Twenty capacitors, 36 mm across, 80 mm long and 105 g each, are soldered by two pins 10 mm apart to a power board and reach back through a window in an earthed plate, where their free ends need support against a 5 g knock: 20 × 0.105 × 9.81 × 5 = 103 N. From the centre of the bank, they stand at x ±21 and ±60 and at z 0, ±38 and ±76; the plate's rear face is 17 mm behind the board, and offers M4 threads at x ±89, z −19 and 57, beside a window 168 mm wide. Fan air at up to 40 °C must rise along z between the cans, the room behind the plate is 83 mm deep and runs from x −96 to 96 (93 beyond 6 mm deep) and z −108 to 101, and 1,200 a year are needed.

Without support, a sideways knock on one can, 5.2 N acting 40 mm from the board, would load its pins with 5.2 × 40 / 10 = 21 N each. The holder is a bridge that grips the cans 8 mm from their free ends. Its 36.4 mm holes leave 0.2 mm all round for silicone, which stakes each can.

The bridge is open at top and bottom, so the fans' air runs through it between the cans. Its sides stand 55 mm high on 12 mm feet. The cans' share at that height is about 58 N; each side takes 29 N, and 29 × 53 / (200 × 2.5² / 6) = 7 MPa.

Flame-retardant glass-filled nylon insulates the cans from the plate. Walls are 2.5 mm throughout, with bends rounded inside and out to keep that thickness. The sides have 1.25° of draft, and the open ends lean 3° where the mould's halves shut, so no slides are needed. The webs between rows are only 1.6 mm wide, set by the can pitch. The 5 mm foot holes give M4 screws room to float.

CAD program (build123d, mm):

```python
"""Capacitor holder. A bridge behind the earthed plate. The cans' free ends are staked in its holes with silicone.

The origin is at the centre of the bank, on the plate's rear face. Here y is the brief's z, and z runs back from the plate."""

from build123d import *

PLAY = 0.2
CAN_D = 36
CAN_PITCH = (39, 38)
HALF_PITCH = 81
BANK = [(half * HALF_PITCH + i * CAN_PITCH[0], k * CAN_PITCH[1]) for half in (-0.5, 0.5) for i in (-0.5, 0.5) for k in range(-2, 3)]
HOLDER, HOLDER_FOOT, HOLDER_DRAFT = (166, 200, 55), 12, 1.25
HOLDER_HOLES = [(s * (HOLDER[0] + HOLDER_FOOT) / 2, k * CAN_PITCH[1]) for s in (-1, 1) for k in (-0.5, 1.5)]
WALL = 2.5
SHUT_OFF = 3
ROOT_R = WALL / 2
FLOAT_HOLE = 5
UP = (Align.CENTER, Align.CENTER, Align.MIN)


def holder_block(across, high):
    """The holder's whole length, with drafted sides and leaning ends."""
    with BuildPart() as block:
        Box(across, HOLDER[1], high, align=UP)
        draft(block.faces().filter_by(Axis.X), Plane.XY, HOLDER_DRAFT)
        draft(block.faces().filter_by(Axis.Y), Plane.XY, SHUT_OFF)
    return block.part


width, _, height = HOLDER
with BuildPart() as holder:
    add([holder_block(width + 2 * HOLDER_FOOT, WALL), holder_block(width, height)])
    add(holder_block(width - 2 * WALL, height - WALL), mode=Mode.SUBTRACT)
    bends = holder.edges().filter_by(Axis.Y).filter_by_position(Axis.X, -width / 2, width / 2)
    heels, roots, coves, shoulders = bends.group_by(Axis.Z)
    fillet(roots + coves, ROOT_R)
    fillet(heels + shoulders, ROOT_R + WALL)
    with Locations(BANK):
        Hole(CAN_D / 2 + PLAY)
    with Locations(HOLDER_HOLES):
        Hole(FLOAT_HOLE / 2)

result = holder.part
```
